Sliding part of a mower's floating-body mount; four a machine, 80,000 a year.
- It stands on a flat seat (datum, z = 0) and must be free to rise 10 mm, then stop.
- Housing round it: bore ⌀19.6 at the foot, ⌀19.2 at z = 19, where a roof 3 mm thick has a ⌀13.4 hole.
- A return spring, ⌀17.6 outside and ⌀15.8 inside, stands on it from z = 2.5 and pushes against that roof.
- A stiff bending spring stands on top of it at z = 23: ⌀14.4 outside, ⌀10 inside, 2.2 mm wire. It must hold on without other parts.
- Loads: up to 70 N upward; about 10 N sideways, 39 mm above the upper spring's foot.
- Wet and gritty, never greased.

It slides dry in a plastic housing, so acetal suits it. The diameters step down from the foot, each for one neighbour. The foot, ⌀18.8 and 2.5 mm thick, runs in the bore and carries the return spring. Above it a ⌀15.4 collar centres that spring and ends at z = 9, so it meets the roof after 10 mm. The stem is about ⌀13 and passes the hole with 0.15 to 0.3 mm to spare.

On top, a spigot ⌀10.3 and 6 mm long takes more than two coils of the bending spring. Its ⌀10 bore is stretched by 0.3 mm and grips, so no clip is needed. The spigot's end is chamfered to start the coil.

The inside is hollowed from below in matching steps. That keeps the walls near 2.5 mm, so the sliding faces don't sink as they cool. All steps face one way, and the part leaves a two-part mould without slides.

The model, in FreeCAD:

```python
"""Mount plunger."""

import FreeCAD as App
import Part
from FreeCAD import Vector

WALL = 3
POT_HIGH, HOOD_LIFT, PLUNGER_TOP = 22, 10, 23  # hood mounts
SPIGOT, SPIGOT_R = 6, 5.15  # the end coils of the bump spring are stretched by 0.3 over these


def section(profile):
    """Half a section about the z axis, from (radius, z) points."""
    points = [Vector(r, 0, z) for r, z in profile]
    return Part.Face(Part.makePolygon(points + points[:1]))


collar, top = POT_HIGH - WALL - HOOD_LIFT, PLUNGER_TOP + SPIGOT
plunger = section([(5.1, 0), (9.4, 0), (9.4, 2.5), (7.7, 2.5), (7.6, collar), (6.55, collar), (6.4, PLUNGER_TOP), (SPIGOT_R, PLUNGER_TOP), (SPIGOT_R, top - 1), (4.4, top), (0, top),
                   (0, top - 2.5), (2.7, top - 2.5), (2.8, PLUNGER_TOP - 1.5), (3.8, PLUNGER_TOP - 3), (4, collar - 1), (5, collar - 2.5)]).revolve(Vector(0, 0, 0), Vector(0, 0, 1), 360)

result = plunger
Part.show(result)
```
